A robotic finger's middle segment is painted cast aluminium and slips on smooth objects. It needs a soft gripping surface. Datum: the segment's lower joint axis; y to the back, z toward the fingertip.

- The segment is a tapered tube: half width 5.73 mm at z = -4 and 5.40 at z = 28, front face at y = -4.9 and -4.55, front corners of 2.2 mm radius.
- Its front wall runs from z = 6.9 to 17.2, with a notch 5 to 6 mm wide in its middle from z = 13.4 up. Two ears stand forward of it up to z = 6.7.
- The segment below, 14.7 mm wide, overlaps the flanks up to z = 6.1; the finger should look one width.
- Pressed with up to about 30 N; fixed permanently.
- Indoors, handled daily.
- 8,000 a year.

The pad has to grip, stay on, and bring a narrow segment out to its neighbour's width. Silicone is soft, grips dry objects and can be moulded to the exact shape of the tube, so it goes on without stretching. Primed silicone adhesive holds it, in a gap of 0.05 mm.

It wraps the front and both flanks back to about y = 2.5, which gives the bond area on three sides. The front is 1.35 mm thick. The flanks are 1.7 mm thick and with the adhesive make the finger about 14.6 mm wide, level with the segment below.

The lower edge at z = 7.1 keeps 0.4 mm from the ears and, in height, about 1 mm from the overlapping flanks. In front the pad ends at z = 17, just inside the metal edge, and bridges the notch.

Seven grooves, 0.6 mm wide at 1.25 mm pitch, cross it. They are 0.3 mm deep in front and leave about 1 mm of solid rubber beneath.

CAD program (build123d, mm):

```python
"""Middle pad."""

import math
from build123d import *

RIB_PITCH, RIB_GROOVE, RIB_DEPTH, BOND = 1.5, 0.6, 0.3, 0.05
MIDDLE_TUBE = ((-4, 5.73, -4.9, 9.4, 2.2, 4), (28, 5.4, -4.55, 9, 2.2, 4))
MIDDLE_PAD = (1.4, 1.75, 4.2, [(-12, 7.1), (2.4, 7.1, 1.2), (2.6, 18.4, 0.8), (-0.5, 18.2), (-4.6, 17), (-12, 17)])
FAR = 60  # past the edge of any small piece


def outline(corners):
    """A face from corners (u, v) or (u, v, radius)."""
    stops = []
    for before, here, after in zip([corners[-1], *corners], corners, [*corners[1:], corners[0]]):
        p = Vector(here[:2])
        a, b = (Vector(before[:2]) - p).normalized(), (Vector(after[:2]) - p).normalized()
        r, half = here[2] if len(here) > 2 else 0, math.acos(max(-1, min(1, a.dot(b)))) / 2
        stops.append((p + a * (r / math.tan(half)), p + (a + b).normalized() * (r / math.sin(half) - r), p + b * (r / math.tan(half))) if r else (p,))
    edges = []
    for stop, following in zip(stops, [*stops[1:], stops[0]]):
        if len(stop) > 1:
            edges.append(Edge.make_three_point_arc(*stop))
        if (following[0] - stop[-1]).length > 1e-6:
            edges.append(Edge.make_line(stop[-1], following[0]))
    face = Face(Wire(edges))
    return face if face.normal_at().Z > 0 else -face


def prism(face, plane, start, end):
    """The face, laid on the plane and drawn from start to end along its normal."""
    return Solid.extrude(plane.offset(start) * face, plane.z_dir * (end - start))


def block(x0, x1, y0, y1, z0, z1):
    return Solid.make_box(x1 - x0, y1 - y0, z1 - z0, Plane((x0, y0, z0)))


def taper(low, high, plane, start, end):
    """A ruled solid between two like faces."""
    return Solid.make_loft([(plane.offset(start) * low).outer_wire(), (plane.offset(end) * high).outer_wire()], ruled=True)


def tube(ends, wall=0, side=None, corner=None):
    """A tapered solid along z with rounded corners; with a wall, the room inside it, which runs a little past both ends."""
    side, past = wall if side is None else side, 0.01 * bool(wall)
    faces = [outline([(side - w, front + wall, corner or max(a - wall, 0.5)), (w - side, front + wall, corner or max(a - wall, 0.5)), (w - side, back - wall, b - wall), (side - w, back - wall, b - wall)]) for _, w, front, back, a, b in ends]
    return taper(*faces, Plane.XY, ends[0][0] - past, ends[1][0] + past)


def ribs(pad, floor, start, end, pitch=RIB_PITCH):
    """Cuts the grooves between a pad's ribs, square to z and down to the solid floor."""
    count, box = int((end - start) / pitch), pad.bounding_box()
    first = (start + end - (count - 1) * pitch - RIB_GROOVE) / 2
    slabs = Compound([block(box.min.X - 0.5, box.max.X + 0.5, box.min.Y - 0.5, box.max.Y + 0.5, first + k * pitch, first + k * pitch + RIB_GROOVE) for k in range(count)])
    add(Compound(slabs.cut(floor).solids()), clean=False, mode=Mode.SUBTRACT)


ends = MIDDLE_TUBE
pad = MIDDLE_PAD

front, side, corner, edge = pad
with BuildPart() as part:
    add(tube(ends, -front, -side, corner))
    add(prism(outline(edge), Plane.YZ, -FAR, FAR), mode=Mode.INTERSECT)
    add(tube(ends, -BOND), mode=Mode.SUBTRACT)
    ribs(part.part, tube(ends, RIB_DEPTH - front, RIB_DEPTH / 2 - side, corner - RIB_DEPTH), edge[0][1] + 0.6, edge[-1][1] - 0.4, 1.25)

result = part.part
```
